A robot's finger has two segments but only one motor. This link makes the outer joint bend along with the knuckle, from 0 to 90°.

Finger straight, x along it from the knuckle, y toward the back of the hand, in mm:
- Knuckle at (0, 0), outer joint at (45, 0). The 3 mm pins of both joints cross the link's plane.
- The link turns on a fixed 2.5 mm pin at (-4.95, -4.95) and on a 2.5 mm pin of the outer segment at (40.05, 4.95).
- Across the finger there is 2.7 mm for it.
- Push or pull: up to 150 N.
- Dry, with sweat and dust from hands.
- Yearly need: 400.

The pins fix the length: √(45² + 9.9²) = 46.1 mm between holes. The flat shape comes off the laser from 2 mm stainless 304, which leaves 0.7 mm of side play and needs no coating. The holes are drilled in a jig to 2.54 mm, for 0.04 mm of play on the pins.

The link crosses between the two joints. With the finger straight, its centre line passes 3.8 mm from the knuckle's pin; fully bent, it passes the outer pin as closely. The eyes are 4.8 mm wide, and a bar of that width would hit a pin of 1.5 mm radius. So the bar is necked to 3.2 mm between the eyes, which leaves 0.7 mm.

Strength is ample. The neck sees 150 / (3.2 × 2) = 23 MPa, and the metal beside a hole 33 MPa. Buckling would take about 1.1 kN: the neck's slenderness is 46.1 / 0.577 = 80, too stocky for Euler, and by Johnson's formula 304 with a yield of 205 MPa gives way at 170 MPa.

The model, in build123d:

```python
"""Finger coupler, lying flat. The origin is at the fixed pin's hole, not at the knuckle, and x runs along the link to the other hole."""

import math
from build123d import *

UP, DOWN, LEFT, RIGHT, FRONT, BACK = (Vector(v) for v in ((0, 0, 1), (0, 0, -1), (1, 0, 0), (-1, 0, 0), (0, -1, 0), (0, 1, 0)))
CUT = Mode.SUBTRACT


def polar(r, angle):
    return r * math.cos(math.radians(angle)), r * math.sin(math.radians(angle))


def outline(circles):
    """A face drawn counter-clockwise as a taut belt round circles (u, v, r); a negative r is a hollow, 0 a sharp corner."""
    normals, edges = [], []
    for (u, v, r), (u2, v2, r2) in zip(circles, circles[1:] + circles[:1]):
        normals.append(math.atan2(v2 - v, u2 - u) - math.acos(max(-1, min(1, (r - r2) / math.hypot(u2 - u, v2 - v)))))
    on = lambda c, a: Vector(c[0] + c[2] * math.cos(a), c[1] + c[2] * math.sin(a))
    for k, c in enumerate(circles):
        a, b, following = normals[k - 1], normals[k], circles[(k + 1) % len(circles)]
        sweep = (b - a) % math.tau if c[2] > 0 else -((a - b) % math.tau)
        if (on(c, a) - on(c, b)).length > 1e-5:
            edges.append(Edge.make_three_point_arc(on(c, a), on(c, a + sweep / 2), on(c, b)))
        if (on(c, b) - on(following, b)).length > 1e-5:
            edges.append(Edge.make_line(on(c, b), on(following, b)))
    return Face(Wire(edges))


def prism(axis, lo, hi, face):
    """The face, drawn in (y, z), (x, z) or (x, y), from lo to hi along the axis."""
    plane = {"x": Plane.YZ.offset(lo), "y": Plane.XZ.offset(-hi), "z": Plane.XY.offset(lo)}[axis]
    return Solid.extrude(plane * face, plane.z_dir * (hi - lo))


def plate(axis, lo, hi, face, mode=Mode.ADD):
    add(prism(axis, lo, hi, face), mode=mode)


def spot(x, y, z, way, across=None):
    """A place on a face, and the way that the face looks."""
    return Plane((x, y, z), x_dir=across, z_dir=way)


def rod(place, d, z0, z1):
    return Solid.make_cylinder(d / 2, z1 - z0, place.offset(z0))


def drill(places, d, depth, above=0):
    add([rod(p, d, -depth, above) for p in places], mode=CUT)


PHALANX_L = 45
CHEEKS = (-7.3, 9.7)
COUPLER_FOOT = polar(7, 225)
COUPLER_TIP = polar(7, 135)
COUPLER_L = math.dist(COUPLER_FOOT, (PHALANX_L + COUPLER_TIP[0], COUPLER_TIP[1]))
COUPLER_PIN_D = 2.5
PIN_FREE = 0.04


def pin_holes(points, d):
    drill([spot(*at, CHEEKS[1], UP) for at in points], d, CHEEKS[1] - CHEEKS[0])


length = COUPLER_L

with BuildPart() as coupler:
    plate("z", 0, 2, outline([(0, 0, 2.4), (3.5, -4.6, -3), (length - 3.5, -4.6, -3), (length, 0, 2.4), (length - 3.5, 4.6, -3), (3.5, 4.6, -3)]))
    pin_holes([(0, 0), (length, 0)], COUPLER_PIN_D + PIN_FREE)

result = coupler.part
```
